Behind the roll motor of a drone's gimbal, a cable plug and its loops lie open on a metal upright. They need a cover that comes off for service. Datum: the roll axis, on the upright's rear face, depth measured aft; mm.
- Upright: a flat disc of 62 diameter with a 25 wide strip going up. Two M3 threads, 6 deep, at 25 left and right. Screws are M3 × 8 with 5.7 heads.
- Plug: 18 wide, 8 high, 5 deep, taped on at 21 below the axis. Its leads loop back to 14 deep.
- Two leads of 2.2 come in from above, close to the upright, up to 8 each side of centre.
- It turns with the camera, so keep it light and inside the disc's outline.
- Handling loads only; outdoors, light rain.
- 150 a year.

A light cup with no load to speak of, 150 times a year, is a job for sintered PA12, dyed black.

The loops need 14 mm, so the cup is 18 mm deep outside and 16.4 inside, with a 1.6 mm back. Its outline is a twelve-sided figure 62 mm across its corners, which stays within the upright's disc. The round inside of 56 mm leaves about 2 mm of wall at the flats. The rear edge has a 2 mm chamfer.

Two posts of 8.6 mm run the full depth to the screws. Their heads sit deep inside, on 3 mm of plastic, so an M3 × 8 puts 5 mm into a thread 6 mm deep.

The leads enter by a notch in the rim, 16 mm wide and 7 mm deep, at the top. Rain can follow them in there. The plug hangs only 3 mm above the cup's floor, so without a drain less than 1 ml of trapped water reaches it. A 5 mm hole through the middle of the lowest flat, 8 mm from the rim and just behind the plug, lets the water out. This spot still needs a wet test.

CAD program (OpenSCAD, mm):

```openscad
// Roll cover. Its rim is at z = 0, on the upright's rear face; aft is -z and up is +x. It hides the harness's loop behind the roll motor.

$fn = 192;
eps = 0.01;

SIDES = [-1, 1];  // left, right
CLEAR_3 = 3.4;
DRIVE_D = 62;
ROLL_COVER_H = 18;
ROLL_COVER_SCREW_Y = 25;
DRAIN_D = 5;
ROLL_COVER_DRAIN_Z = -8;
WALL = 3;
FLOOR = 1.6;
CHAMFER = 2;

// Twelve-sided block with its aft edges chamfered
module block() {
    rotate([0, 0, 15]) hull() {
        translate([0, 0, CHAMFER - ROLL_COVER_H])
            cylinder(h = ROLL_COVER_H - CHAMFER, r = DRIVE_D / 2, $fn = 12);
        translate([0, 0, -ROLL_COVER_H])
            cylinder(h = ROLL_COVER_H, r = DRIVE_D / 2 - CHAMFER / cos(15), $fn = 12);
    }
}

module screw_boss() {
    translate([0, 0, FLOOR - ROLL_COVER_H - eps])
        cylinder(h = ROLL_COVER_H - FLOOR + eps, d = 8.6);
}

module screw_hole() {
    translate([0, 0, -ROLL_COVER_H])
        cylinder(h = ROLL_COVER_H + eps, d = CLEAR_3);
    translate([0, 0, -ROLL_COVER_H - eps])
        cylinder(h = ROLL_COVER_H - 3 + eps, d = 6.2);
}

module cover() {
    difference() {
        union() {
            difference() {
                block();
                translate([0, 0, FLOOR - ROLL_COVER_H])
                    cylinder(h = ROLL_COVER_H - FLOOR + eps, r = DRIVE_D / 2 - WALL);
            }
            for (j = SIDES)
                translate([0, j * ROLL_COVER_SCREW_Y, 0]) screw_boss();
        }
        for (j = SIDES)
            translate([0, j * ROLL_COVER_SCREW_Y, 0]) screw_hole();
        translate([DRIVE_D / 2 - WALL - 6, -8, -7])
            cube([12, 16, 7 + eps]);
        // Rain that follows the leads in leaves through the lowest flat
        translate([-DRIVE_D / 2, 0, ROLL_COVER_DRAIN_Z])
            rotate([0, 90, 0]) cylinder(h = 4, d = DRAIN_D);
    }
}

cover();
```
